The rotor of a drone's motor needs an end piece that joins its magnet ring, shaft and propeller. Heights run from the arm's underside toward the propeller, in mm.

- Steel ring: bore 45.4, outside 49, ending at 25.
- Fourteen magnets inside it, 7.9 wide at the back, from 9 to 23. They need even spacing, and support against the motor's torque.
- Stator: 42 across, up to 23; its copper reaches 25.2, within a radius of 20.
- Shaft: a 6.03 seat above a collar whose face is at 26.
- Propeller: a flat hub 20 across, seated at 30, driven by two 3 mm dowels 12 apart.
- Loads: 42 N of thrust, 1.1 N·m at peak, 8,500 rpm.
- Cooling air must reach the copper. Ambient -10 to 40 °C.
- Four per craft, 800 a year.

Ring, shaft and propeller must run true to each other, so their seats are turned from 6061-T6 bar. Vents, dowel holes and slots are milled.

A spigot 45.45 across presses 5 deep into the ring. Aluminium shrinks more than steel, but from 20 to -10 °C that takes only about 0.015 of the 0.05 interference. The spigot's end has fourteen slots, 8 wide and 3 deep. The teeth between them space the magnets and take their torque, 1.1/(14 × 0.022) = 3.6 N each. The 43 bore clears the stator by 0.5.

The floor is at 26, against the shaft's collar and 0.8 above the copper. The web is 3 thick, with six vents between 4 mm spokes. A 19 mm seat stands 1 proud at 30, so the propeller's hub bears on a clean face. The shaft bore is 6.00 and the dowel holes 2.98, both for a press fit.

The model, in build123d:

```python
"""Motor bell."""

import math
from build123d import *

CUTTER_R = 2.5  # corners of the milled vents
BEARING_BORE = 6
STATOR_Z = 9
STATOR_H = 14
CAN_D, CAN_Z, CAN_H = 49, 8, 17
CAN_BORE = 45.4  # leaves a wall that carries the magnets' flux without saturating
MAGNETS = 14
BELL_Z, BELL_BORE, BELL_FLOOR, BELL_FACE, BELL_FACE_D = STATOR_Z + STATOR_H, 43, 26, 29, 37
SEAT_Z, SEAT_D = 30, 19
COMB_Z, COMB_SLOT = BELL_Z - 3, 8  # teeth on the bell space the magnets, take their torque and guide the ring
SPOKES, SPOKE_W, VENT_R = 6, 4, (11, 20)
CAN_PRESS = 0.05
DOWEL_SEAT_D = 2.98
DOWEL_PCD = 12
EDGE = 0.3


def polar(r, angle, across=0):
    """The point r along a ray, and across to its left."""
    c, s = math.cos(math.radians(angle)), math.sin(math.radians(angle))
    return (r * c - across * s, r * s + across * c)


def half_section(points):
    """The outline (radius, height) of a turned piece."""
    return Face(Wire.make_polygon([(r, 0, z) for r, z in points]))


def sector(inner, outer, arc):
    """A piece of a ring, centred on +x."""
    at = lambda r, k: Vector(*polar(r, k * arc / 2))
    return Face(Wire([Edge.make_three_point_arc(at(outer, -1), at(outer, 0), at(outer, 1)), Edge.make_line(at(outer, 1), at(inner, 1)),
                      Edge.make_three_point_arc(at(inner, 1), at(inner, 0), at(inner, -1)), Edge.make_line(at(inner, -1), at(outer, -1))]))


DOWELS = [(0, DOWEL_PCD / 2), (0, -DOWEL_PCD / 2)]  # square to the blades


def bell_vent():
    with BuildSketch(mode=Mode.PRIVATE) as vent:
        add(sector(*VENT_R, 360 / SPOKES))
        for side in (1, -1):
            Rectangle(2 * CAN_D, SPOKE_W, rotation=side * 180 / SPOKES, mode=Mode.SUBTRACT)
        fillet(vent.vertices(), CUTTER_R)
    return vent.sketch


spigot, rim, bore = (CAN_BORE + CAN_PRESS) / 2, CAN_Z + CAN_H, BEARING_BORE / 2
with BuildPart() as bell:
    revolve(half_section([(bore, BELL_FLOOR), (BELL_BORE / 2 - 1, BELL_FLOOR), (BELL_BORE / 2, BELL_FLOOR - 1), (BELL_BORE / 2, COMB_Z), (spigot - EDGE, COMB_Z), (spigot, COMB_Z + EDGE),
                          (spigot, rim), (CAN_D / 2, rim), (CAN_D / 2, rim + 1), (BELL_FACE_D / 2, BELL_FACE), (SEAT_D / 2 + 1, BELL_FACE), (SEAT_D / 2, SEAT_Z), (bore, SEAT_Z)]), Axis.Z)
    with BuildSketch(Plane.XY.offset(BELL_Z)):
        with PolarLocations(0, SPOKES):
            add(bell_vent())
        with Locations(*DOWELS):
            Circle(DOWEL_SEAT_D / 2)
    extrude(amount=SEAT_Z - BELL_Z, mode=Mode.SUBTRACT)
    with BuildSketch(Plane.XY.offset(COMB_Z)):
        with PolarLocations(spigot - 1, MAGNETS):
            Rectangle(4, COMB_SLOT)
    extrude(amount=BELL_Z - COMB_Z, mode=Mode.SUBTRACT)

result = bell.part
```
